Four of these support the lower run of a crawler's rubber belt from inside, so we need 120 a year.

The belt's smooth inner face carries two rows of guide horns. They are 12 mm high and together span 42 mm about the middle. They must pass the roller freely.

Each roller turns on a fixed axle with two 6004 bearings (20 × 42 × 12 mm). The axle's collar holds their inner rings 70.4 mm apart. A 25 × 42 × 7 mm shaft seal goes outside each bearing. Beyond the seals, two 50 mm labyrinth flanges face each other 121.4 mm apart, and the roller's ends run between them. The axle lies 33 mm above the belt's inner face.

A single roller may carry the whole robot, 1,120 N, over a stone. Expect water and sand all the time.

The axle height fixes the tread at 66 mm. A waist of 40 mm diameter and 48 mm width lets the horns through with 1 mm above them and 3 mm on each side.

What remains are two treads, each 36 mm wide. Their middles lie 42 mm from the centre and the bearings' 41 mm, so the load goes almost straight into the bearings. The waist can be thin, and 4 mm is left round the 32 mm bore.

C45 hollow bar keeps the turning short. Each end has a seat 25 mm deep for bearing and seal. The outer ring turns under a load that stays still, so the seat is a tight N7, with a short lead-in for pressing.

The shoulders stand 70 mm apart, 0.4 mm less than the axle's collar, so the axle screws can't clamp through the balls. For that, only the first bearing is pressed home. The second is pressed on both its rings until the inner one stops on the collar, and its outer ring stays about 0.4 mm off the shoulder. The treads are painted and the seats masked.

The model, in CadQuery:

```python
"""Roller. The waist lets the belt's guide horns pass."""

import cadquery as cq

SEAT_D = 41.98
SEAT_DEPTH = 25
HUB_BORE = 32
ROLLER_D, ROLLER_L, WAIST_D, WAIST_L = 66, 120, 40, 48


def half_section(points):
    """The half section of a round piece about z, from (radius, z)."""
    return cq.Workplane("XZ").polyline(points).close()


def both_ends(half):
    """A section that is the same at both ends, from the points of its upper half."""
    return half_section(half + [(r, -z) for r, z in reversed(half)])


def bearing_seat(length, bore=HUB_BORE):
    """The inside of one end of a wheel: seat for bearing and seal, lead-in, and the shoulder behind them."""
    end = length / 2
    return [(SEAT_D / 2 + 0.8, end), (SEAT_D / 2, end - 1.5), (SEAT_D / 2, end - SEAT_DEPTH), (bore / 2, end - SEAT_DEPTH)]


r, end = ROLLER_D / 2, ROLLER_L / 2
roller = both_ends(
    [(WAIST_D / 2, WAIST_L / 2), (r, WAIST_L / 2), (r, end - 2), (r - 2, end), *bearing_seat(ROLLER_L)]
).revolve(360, (0, 0, 0), (0, 1, 0))

result = roller
```
